A valve that feeds a spray wash must stand upright in a PVC drip sump. Heights count from the sump's floor, sideways places from the valve's centre. The valve weighs 0.85 kg, sits 291 mm up, and has two feet, 8 mm thick, with M6 screws 25 long at 40 left and 40 above its centre, and 40 right and 40 below. Two pipes, 19.05 mm across, run back from it at 171 mm, one in the middle and one 90 to the left; a third crosses at 421 mm. A fitter may push the valve with 100 N. Diluted acid can splash here, at room temperature. Yearly number: 12.

Fixing through the sump would make a leak, so the support is welded to its floor. That calls for PVC: a plate 250 wide, 371 high and 20 thick.

The push of 100 N at 291 mm gives 29 N m at the foot. Over a section of 250 × 20 that is 29,100 / 16,700 = 1.7 MPa, which leaves the weld ample reserve. The thickness also gives the M6 screws 17 mm of thread in the plastic, after the 8 mm feet.

Two holes of 24 mm let the lower pipes through with 2.5 mm of room all round, so they need not be bent exactly. The top edge stops 40 mm under the third pipe, which passes over it without another hole. The plate is routed from sheet in one setting, with the screw holes on the diagonal of the valve's feet.

CAD program (OpenSCAD, mm):

```openscad
// Wash valve board, seen from the valve's side: x = 0 is the valve's centre, z = BOARD_T the face that bears it.
// y counts from the building's floor; the sump's floor, where the plate stands, is at y = 188.55.

$fn = 96;

BASE_Z = 100;
BEAM_H = 80;
FLOOR_Z = BASE_Z + BEAM_H;
FLOOR_RAIL_Y = [360, 1250];
TANK_PITCH = 600;
BATH_U = -TANK_PITCH / 2;
SUMP_T = 8.8;
SUMP_FALL = 0.01;
BOARD_Y = 385;
BOARD_T = 20;
BATH_VALVE_AT = [BATH_U, 480];
VALVE_SCREWS = [[-40, 40], [40, -40]];
SERVICE_Z = 360;
FEED_Z = 610;
SIDE_SERVICE_U = -90;
WASH_WAY = 24;
eps = 0.01;

function about(size, middle = 0) = [middle - size / 2, middle + size / 2];

// The height of a sump's underside.
function sump_z(y) = FLOOR_Z - SUMP_FALL * (y - FLOOR_RAIL_Y[0]);

// A flat piece that fills a bay, with holes [x, y, d].
module panel(xs, ys, t, holes = []) {
    difference() {
        translate([xs[0], ys[0], 0])
            cube([xs[1] - xs[0], ys[1] - ys[0], t]);
        for (hole = holes)
            translate([hole[0], hole[1], -eps])
                cylinder(d = hole[2], h = t + 2 * eps);
    }
}

holes = concat(
    [for (u = [SIDE_SERVICE_U, 0]) [u, SERVICE_Z, WASH_WAY]],
    [for (s = VALVE_SCREWS) [s[0], BATH_VALVE_AT[1] + s[1], 6]]
);

panel(about(250), [sump_z(BOARD_Y) + SUMP_T, FEED_Z - 50], BOARD_T, holes);
```
